This hoop closes the edge of a fan's front guard and slips over the rim of the rear one; 100,000 are needed a year. Taking the rear rim's back face as zero and forward as positive, that rim is 4 mm wide with an outer radius of 186.2 mm; 108 evenly spaced wires of 1.4 mm reach back to 4.4 mm, with their outer sides at 186.8 mm radius and straight up to 13 mm, and one of them stands exactly at the bottom. A latch is held outside the hoop by two 2 mm rivets, 5° either side of the bottom and 5.5 mm forward; a small hook is welded on at the top, and the fan's head may be 420 mm wide.

The hoop needs width for the wire ends and for the overlap, but little thickness. Flat steel wire of 10 x 1.2 mm, rolled into a hoop and butt welded, gives both without waste. A ring drawn from sheet would throw away its whole middle.

The inner radius is 186.8 mm, so the wires lie against it. That leaves 0.6 mm round the rear rim for coating and for rims that are not quite round. The outside is 376 mm across.

The band runs from 0.5 to 10.5 mm. It covers 3.5 mm of the rear rim and about 6 mm of each wire, enough for a resistance weld.

Two 2.3 mm holes take the latch's rivets. At 5° from the bottom they fall midway between two wires, so the rivet heads have room inside. Powder coat goes on after welding.

CAD program (OpenSCAD, mm):

```openscad
// Rim band. Z runs forward along the hoop's axis, with the rear rim's back face at z = 77.5; -Y is down.

$fn = 96;
BAND_FN = 720;

GUARD_R = 188;
BAND_T = 1.2;
BAND_W = 10;
BAND_Z = 78;
RIVET_HOLE = 2.3;
RIVET_ANGLES = [265, 275];

module tube(d, wall, length) {
    linear_extrude(length)
        difference() {
            circle(d = d, $fn = BAND_FN);
            circle(d = d - 2 * wall, $fn = BAND_FN);
        }
}

module rivet_holes() {
    for (a = RIVET_ANGLES)
        rotate([0, 0, a])
            translate([GUARD_R - BAND_T - 1, 0, BAND_Z + BAND_W / 2])
                rotate([0, 90, 0])
                    cylinder(d = RIVET_HOLE, h = BAND_T + 2);
}

difference() {
    translate([0, 0, BAND_Z])
        tube(2 * GUARD_R, BAND_T, BAND_W);
    rivet_holes();
}
```
